- Floor of a palletizing station: it carries the lift column and the control cabinet. 300 a year.
- Datum: middle of the front edge, top face; x to the right, y to the rear.
- Below: two tubes 50.8 wide, outer faces at x = ±400, and one 101.6 wide at x = 0, to y = 791. A cross tube butts against the rear edge at y = 1620.
- The column and its post pass down through it: 273 wide about x = 0, from y = 846 to 1232.
- Column feet: 11 mm holes at x = ±162, y = 1002, 1072, 1142 and 1212.
- Cabinet floor: 9 mm holes at (±165, 90), (±165, 660), (±100, 1272).
- The column brings about 2000 N down and a tilting moment of 680 N m in any direction.
- The station should stand by itself before it is anchored, so weight this low is welcome.
- Pallets stand from x = ±410 outward. Indoors, dry.

Weight is wanted here, so I use one solid plate instead of a ribbed frame: S235, 800 x 1620 x 19.05 mm, about 154 kg. It is laser-cut, which gives outline and windows in one go without tooling.

The thickness also makes nuts unnecessary. All fourteen holes are tapped through, eight M10 for the column and six M8 for the cabinet, so everything bolts down from above. A sideways moment of 680 N m over the 324 mm between the bolt rows pulls 2.1 kN, or 525 N on each of four bolts. Front to back the bolts stand only 105 and 35 mm from their middle, so the same moment pulls harder: 680 000 x 105 / (4 x (105² + 35²)) = about 1460 N on each of the outermost. 19 mm of thread carries that easily. The threads are drilled and tapped in a jig after cutting.

The well for the column is 280 x 415 mm, from y = 835 to 1250. That leaves 3.5 mm on either side of the column and keeps 17 mm of plate beside the M10 holes. A second window of 280 x 540 lies under the front half of the cabinet.

The part in build123d (millimetres):

```python
"""Deck. The origin is the middle of the plate's underside, so y is the brief's less 810, and the top face is z = 19.05."""

import math
from build123d import *

DECK_W = 800
DECK_L = 1620
DECK_T = 19.05
WELL_W, WELL_Y = 280, (835, 1250)  # the lift reaches down through the deck
BAY_W, BAY_Y = 280, (120, 660)  # opening under the electrics
FLOOR_SCREWS = [(x, y) for x in (-165, 165) for y in (90, 660)] + [(x, 1272) for x in (-100, 100)]
COLUMN_BOLT_X = 162
COLUMN_BOLTS_Y = (1002, 1072, 1142, 1212)
PITCH = {3: 0.5, 4: 0.7, 5: 0.8, 6: 1, 8: 1.25, 10: 1.5, 12: 1.75}
POINT = 0.3
DOWN = (0, 0, -1)


def grid(xs, ys):
    return [(x, y) for x in xs for y in ys]


def both(v):
    return (-v, v)


def span(ends):
    return sum(ends) / 2, ends[1] - ends[0]


def hole(at, along, d, depth, **more):
    """A drilled hole, at its full diameter to depth."""
    return dict(at=tuple(at), along=tuple(along), d=d, depth=depth, **more)


def tapped(at, along, m, length, through=False, pitch=None):
    """A thread; the drill goes three pitches further."""
    lead = pitch or PITCH[m]
    return hole(at, along, round(m - lead + 0.01, 1), length + 3 * lead, tap=m, tap_depth=length + 2 * lead * through, **({"pitch": pitch} if pitch else {}))


def drill(holes):
    """Takes the holes out of the part that is being built."""
    kinds = {}
    for h in holes:
        kinds.setdefault(tuple((k, v) for k, v in h.items() if k not in ("at", "along")), []).append(Plane(h["at"], z_dir=h["along"]))
    for kind, planes in kinds.items():
        h = dict(kind)
        r = h.get("ream", h["d"]) / 2
        mouth = [(r, 0)]
        if "tap" in h:
            mouth = [(h["tap"] / 2, 0), (h["tap"] / 2, h["tap_depth"]), (r, h["tap_depth"])]
        if "countersink" in h:
            mouth = [(h["countersink"] / 2, 0), (r, h["countersink"] / 2 - r)]
        tool = turned([(0, 0), *mouth, (r, h["depth"]), (0, h["depth"] + (0 if h.get("angle") == 180 else POINT * h["d"]))])
        with Locations(*planes):
            add(tool, mode=Mode.SUBTRACT)


def chamfered(points):
    """Corners (r, z), or (r, z, c) with a chamfer of c."""
    out = []
    for before, (r, z, *c), after in zip(points[-1:] + points, points, points[1:] + points[:1]):
        for other in (before, after) if c else ():
            k = c[0] / math.dist(other[:2], (r, z))
            out.append((r + (other[0] - r) * k, z + (other[1] - z) * k))
        out += [] if c else [(r, z)]
    return out


def section(points, plane=Plane.XZ):
    """A closed outline through the points: the half section of a turned piece, or the face of a plate."""
    with BuildSketch(plane) as sketch:
        with BuildLine():
            Polyline(*chamfered(points), close=True)
        make_face()
    return sketch.sketch


def turned(points):
    with BuildPart() as part:
        revolve(section(points), Axis.Z)
    return part.part


def cut_out(cuts, plane, t):
    if cuts:
        with BuildSketch(plane.offset(-1)) as openings:
            for x, y, *size in cuts:
                with Locations((x, y)):
                    Circle(size[0] / 2) if len(size) == 1 else SlotOverall(*size) if len(size) == 2 else RectangleRounded(*size)
        extrude(openings.sketch, t + 2, mode=Mode.SUBTRACT)


COLUMN_BOLTS = grid(both(COLUMN_BOLT_X), COLUMN_BOLTS_Y)
DECK_HOLES = [tapped((x, y - DECK_L / 2, DECK_T), DOWN, m, DECK_T, True) for m, points in ((8, FLOOR_SCREWS), (10, COLUMN_BOLTS)) for x, y in points]
holes = DECK_HOLES
w = DECK_W
h = DECK_L
t = DECK_T
r = 0
cuts = [(0, span(ys)[0] - DECK_L / 2, w, span(ys)[1], r) for w, ys, r in ((WELL_W, WELL_Y, 6), (BAY_W, BAY_Y, 30))]
holes = holes

with BuildPart() as part:
    with BuildSketch():
        RectangleRounded(w, h, r) if r else Rectangle(w, h)
    extrude(amount=t)
    cut_out(cuts, Plane.XY, t)
    drill(holes)

result = part.part
```
